Inside an oil-filled transformer tank, two upright steel stays steady the top of a 750 kg core and coil assembly. Design the bracket that ties one stay to the tank's back wall; 600 are needed a year.

Take the wall's inner face as datum. The stay is 40 mm wide and its rear face stands 38 mm from the wall. Two M10 x 25 bolts join it, 70 mm apart vertically, with heads 6.4 mm high. They go in from the wall's side, after the assembly has been lowered, and the fitter can only reach in from the side. The stay has upright slots for height adjustment. When the tank leans 15° on the sling, each bracket takes 0.4 kN towards or away from the wall. It lives in hot oil.

The bolts settle the shape. Each is 31.4 mm long with its head and has to slip in sideways behind the face that it clamps, so I need an open space there. A U of 4 mm sheet, 38 mm deep overall, leaves 34 mm.

It is S235, laser cut and bent twice, 40 mm wide to match the stay and 124 mm high. Its two legs stand on the wall above and below the bolts and are welded there. From a bolt's centre to the inside of the leg is 23 mm, room for the head and a spanner. The holes are plain 11 mm rounds, since the stay's slots take up the height.

Each bolt passes 200 N, 25 mm from the leg's centre: 5,000 N mm on the 77 mm³ left beside the hole is 65 MPa, even if the legs gave no fixity.

The part in build123d (millimetres):

```python
"""Stay bracket. The wall's inner face is z = 0; z points into the tank, and y points up."""

from build123d import *

CLEAR = {6: 6.6, 8: 9, 10: 11, 12: 13, 24: 26}
TANK_W = 490
WALL_T = 4
TANK_Y = TANK_W / 2
INNER_Y = TANK_Y - WALL_T
ARM_W = 40
STAY_T = 4
STAY_Y = 203
STAY_BRACKET_H = 124
STAY_BOLT_PITCH = 70


def folded(points, t, plane=Plane.XY, radius=None):
    """The section of a sheet that is folded along a centre line; the inner radius is one thickness unless given."""
    radius, line = radius or t, [Vector(p) for p in points]
    ways = [(b - a).normalized() for a, b in zip(line, line[1:])]
    sides = [Vector(-w.Y, w.X) for w in ways]
    mitres = [sides[0], *((a + b) / (1 + a.dot(b)) for a, b in zip(sides, sides[1:])), sides[-1]]
    left, right = ([p + m * (s * t / 2) for p, m in zip(line, mitres)] for s in (1, -1))
    with BuildSketch(plane) as section:
        Polygon(*right, *left[::-1], align=None)
        for k in range(1, len(line) - 1):
            inner, outer = (left[k], right[k]) if ways[k - 1].cross(ways[k]).Z > 0 else (right[k], left[k])
            fillet(section.vertices().sort_by_distance(inner)[0], radius)
            fillet(section.vertices().sort_by_distance(outer)[0], radius + t)
    return section.sketch


y, z = (STAY_BRACKET_H - STAY_T) / 2, INNER_Y - STAY_Y - STAY_T / 2
with BuildPart() as bracket:
    extrude(folded([(-y, 0), (-y, z), (y, z), (y, 0)], STAY_T, Plane.YZ), ARM_W / 2, both=True)
    with GridLocations(0, STAY_BOLT_PITCH, 1, 2):
        Hole(CLEAR[10] / 2)

result = bracket.part
```
